Cables rise through the hollow centre of a robot's turning waist, past gears running in grease. Something fixed must keep the two apart.

Requirements, with heights from the underside of the fixed base's roof:

- The roof has a bore of 100 H7 from 0 to 31.
- Above it, everything that turns leaves a hole of at least 106.
- A lip seal for a 100 shaft sits in the turning housing from 233 to 245 and must run on this part. The housing's deck is at 245. Speed is 20 rpm.
- The cable bundle is 60 across and twists by 185° each way.
- Water and scale may lie on the deck.
- No load but the seal's drag.
- 300 a year.

This is a fixed sleeve that also serves as a seal's running surface, so it has to be round, smooth and, with scale about, hard. I turn it from C45 and grind the outside.

The press fit and the lip have a diameter each. Up to 225 the outside is 100.08, which is 0.045 to 0.08 tight in the base's H7 bore over 31 mm and easily holds against the seal's drag. There is no separate fastening.

Under the lip that surface isn't good enough. It is 0.08 over the h11 shaft that the seal is made for, it is bare steel where water lies, and at about 200 HB it is far softer than the 55 HRC that a lip needs with scale beside it. So from 225 up, the outside is ground under size, hard-chromed and plunge-ground to 100 h11, with 0.05 of chrome left. Hard chrome has 800 HV or more, and 55 HRC is about 600 HV.

The outside leaves about 3 mm all round to the turning parts at the tightest place. The bore is 92, so the wall is 4 mm and the 60 mm bundle has 16 mm on each side to twist in.

At 262 long the tube stands 17 mm above the deck, so water lying there doesn't run down among the cables. A lead-in of 1 mm at the lower end starts the press fit. The same at the top wouldn't spare the lip when the seal slides on: it would be at 45° and end at 98, where a seal for a 100 shaft needs a slope of 15 to 25° down to about 94.5. So the top has a taper of 20° to the axis, 7.6 long and down to 94.5. Its upper and lower edges are rounded, and as chrome builds up on edges, the taper is polished after plating. It leaves 1.25 mm of wall at the very top, so the bore's edge there is broken by only 0.5.

The model, in OpenSCAD, is one turned outline, with the chromed end at its finished size.

```openscad
// Guard tube. It stands in the base, the turning housing's seal runs on it, and it keeps the cables off the gears.

$fn = 360;

guard_od = 100;
guard_tight = 0.08;
guard_bore = 92;
guard_length = 262;
seal_bore = 100;     // DIN 3760 A
chrome = 225;        // where the hard chrome under the lip begins
taper = [94.5, 7.6]; // the diameter at its end, and its length

fit = (guard_od + guard_tight) / 2;
track = seal_bore / 2;
bore = guard_bore / 2;
tip = taper[0];
long = taper[1];
end = guard_length;
lead = 1;
edge = 0.5;

function unit(v) = v / norm(v);

// The arc that rounds an outer corner between its neighbours, counterclockwise.
function rounded(before, corner, after, r, steps = 16) =
    let (
        u = unit(before - corner),
        v = unit(after - corner),
        half = acos(u * v) / 2,
        centre = corner + unit(u + v) * r / sin(half),
        start = corner + u * r / tan(half) - centre,
        from = atan2(start[1], start[0]),
        sweep = 180 - 2 * half
    )
    [for (i = [0 : steps])
        let (a = from + sweep * i / steps)
        centre + r * [cos(a), sin(a)]];

shoulder = [track, end - long];
nose = [tip / 2, end];

rotate_extrude()
    polygon(concat(
        // pressed into the base
        [[bore + lead, 0], [fit - lead, 0], [fit, lead], [fit, chrome]],
        // hard-chromed: the lip's track, 100 h11, and the taper that the seal slides on over
        [[track, chrome]],
        rounded([track, chrome], shoulder, nose, 3),
        rounded(shoulder, nose, [bore + edge, end], 0.5),
        [[bore + edge, end], [bore, end - edge], [bore, lead]]
    ));
```
